The oil tank of our die casting machine is filled, and breathes, through one bought plug. It has a G1 stud 9 mm long under a flange 40 mm across. Please design the piece that holds this plug on the tank's deck.

The deck is 6 mm steel plate with a 34 mm hole for the oil. The hole's centre is 39 mm from the deck's rear edge, where the side wall begins. The joint to the deck must be oil-tight for good, since nobody will take it apart.

There is no pressure in the tank. The only load is the spanner on the plug. Lubricating oil and release agent drip on the deck, and what lies there must not run into the tank. Quantity: 100 a year.

A G1 thread has a pitch of 2.3 mm, so the 6 mm deck alone would give the plug only two and a half turns. A ring on top of it gives the stud's full 9 mm.

I turn it from S235 bar, which welds to the deck with a continuous bead and is painted with it. It is 20 mm high, so its mouth stands clear of whatever lies on the deck. The thread goes right through, and the tap can run out at the far side.

The outside is 48 mm. That leaves 7.4 mm of wall round the thread and a 6 mm ring of contact round the deck's 34 mm hole. The plug's 40 mm flange seats fully on the top face, inside the 1 mm chamfer. To the deck's edge there are still 15 mm for the weld.

CAD program (CadQuery, mm):

```python
"""Filler socket."""

import cadquery as cq

G1 = 33.25

result = (
    cq.Workplane("XY")
    .circle(48 / 2)
    .extrude(20)
    .edges("%CIRCLE")
    .chamfer(1)
    .cut(cq.Workplane("XY").circle(G1 / 2).extrude(20))
)
```
